Children aim a small solar panel at the sun by hand, and it has to stay where they leave it. This part links the panel to the toy.

At each end it meets a round crossbar of 3.3 mm diameter between two cheeks 4.4 mm apart. The two bars are parallel and should be 30 to 35 mm apart, so that the panel clears the model below. The part must turn on both bars, hold by itself at any angle, and come off and go on by hand without tools. Either end may be used at the bottom.

The panel module weighs 7 g and is centred about 5 mm from its bar. The toy lives on a window sill at up to 60 °C, so allow for the grip fading with time. Production: 300,000 a year.

With the bars 33 mm apart, the worst moment is 0.069 N x (33 + 5) mm = 2.6 mN·m, when the part lies level and the panel stands upright. Friction has to hold that with a good reserve, because plastic under constant strain relaxes.

Each end is a C-clip, 5.5 mm outside, with a 3.1 mm bore on the 3.3 mm bar and a 2.7 mm mouth. A plain clip that tight would be stiff and soon overstrained. A slit 0.6 mm wide therefore runs back from each bore into the shank and lengthens the springing jaws. I estimate 8 mN·m when new, to be tested.

The part is 4.2 mm thick, which leaves 0.2 mm between the cheeks. The shank is 3.2 mm wide, with a knee near one end. A flute in each face leaves a 1.4 mm web and stops short of the slits, so the jaws' roots stay solid.

It is ABS, moulded lying on its side, so that both clips draw straight.

CAD program (CadQuery, mm):

```python
"""Strut."""

import math
import cadquery as cq

PLAY = 0.2  # running and slip fit
BAR = 3.3
GAP = 4.4  # between the cheeks beside a rung
LINK = GAP - PLAY  # thickness of the strut
CLIP_D = 5.5  # the clips' outside diameter
JAW_MOUTH, JAW_TIGHT, JAW_L, JAW_SLIT = 2.7, 0.2, 4.3, 0.6  # the strut's clips, slit so that their jaws spring and hold the panel by friction
STRUT_L, STRUT_T, KNEE = 33, 3.2, (26.5, -4.2)
KNEE_R = 4  # bend radius on the centreline
SIDES = (-1, 1)


def clip_mouth(x, y, angle, mouth, tight, slit):
    """The bore of a C-clip, tight on a rung, its flared mouth, and the slit behind it."""
    half = mouth / 2
    return (
        cq.Workplane("XY")
        .circle((BAR - tight) / 2)
        .extrude(LINK, both=True)
        .polyline([(0, -half), (1.1, -half), (3.6, -half - 0.9), (3.6, half + 0.9), (1.1, half), (0, half)])
        .close()
        .extrude(LINK, both=True)
        .pushPoints([(-JAW_L / 2, 0)])
        .slot2D(JAW_L, slit)
        .extrude(LINK, both=True)
        .rotate((0, 0, 0), (0, 0, 1), angle)
        .translate((x, y, 0))
    )


FOOT_MOUTH = 180 + math.degrees(math.atan2(KNEE[1], KNEE[0]))
HEAD_MOUTH = math.degrees(math.atan2(-KNEE[1], STRUT_L - KNEE[0]))


def strut_shank(width, short=0.0, z=0.0):
    """Outline of the bent, round-ended shank, each end cut short by the given length."""
    half = width / 2
    knee = cq.Vector(*KNEE)
    head = cq.Vector(STRUT_L, 0)
    d1 = knee.normalized()
    d2 = (head - knee).normalized()
    n1 = cq.Vector(-d1.y, d1.x)
    n2 = cq.Vector(-d2.y, d2.x)
    middle = (n1 + n2).normalized()
    centre = knee + middle * (KNEE_R / middle.dot(n1))
    start = d1 * short
    end = head - d2 * short
    outer, inner = KNEE_R + half, KNEE_R - half

    def xy(point):
        return point.x, point.y

    return (
        cq.Workplane("XY", origin=(0, 0, z))
        .moveTo(*xy(start - n1 * half))
        .lineTo(*xy(centre - n1 * outer))
        .threePointArc(xy(centre - middle * outer), xy(centre - n2 * outer))
        .lineTo(*xy(end - n2 * half))
        .threePointArc(xy(end + d2 * half), xy(end + n2 * half))
        .lineTo(*xy(centre - n2 * inner))
        .threePointArc(xy(centre - middle * inner), xy(centre - n1 * inner))
        .lineTo(*xy(start + n1 * half))
        .threePointArc(xy(start - d1 * half), xy(start - n1 * half))
        .close()
    )


strut = strut_shank(STRUT_T).extrude(LINK / 2, both=True)
for x in (0, STRUT_L):
    strut = strut.union(cq.Workplane("XY").center(x, 0).circle(CLIP_D / 2).extrude(LINK / 2, both=True))
for x, angle in ((0, FOOT_MOUTH), (STRUT_L, HEAD_MOUTH)):
    strut = strut.cut(clip_mouth(x, 0, angle, JAW_MOUTH, JAW_TIGHT, JAW_SLIT))
for side in SIDES:
    strut = strut.cut(strut_shank(STRUT_T - 2, JAW_L + 1.7, side * 0.7).extrude(side * LINK))

result = strut
```
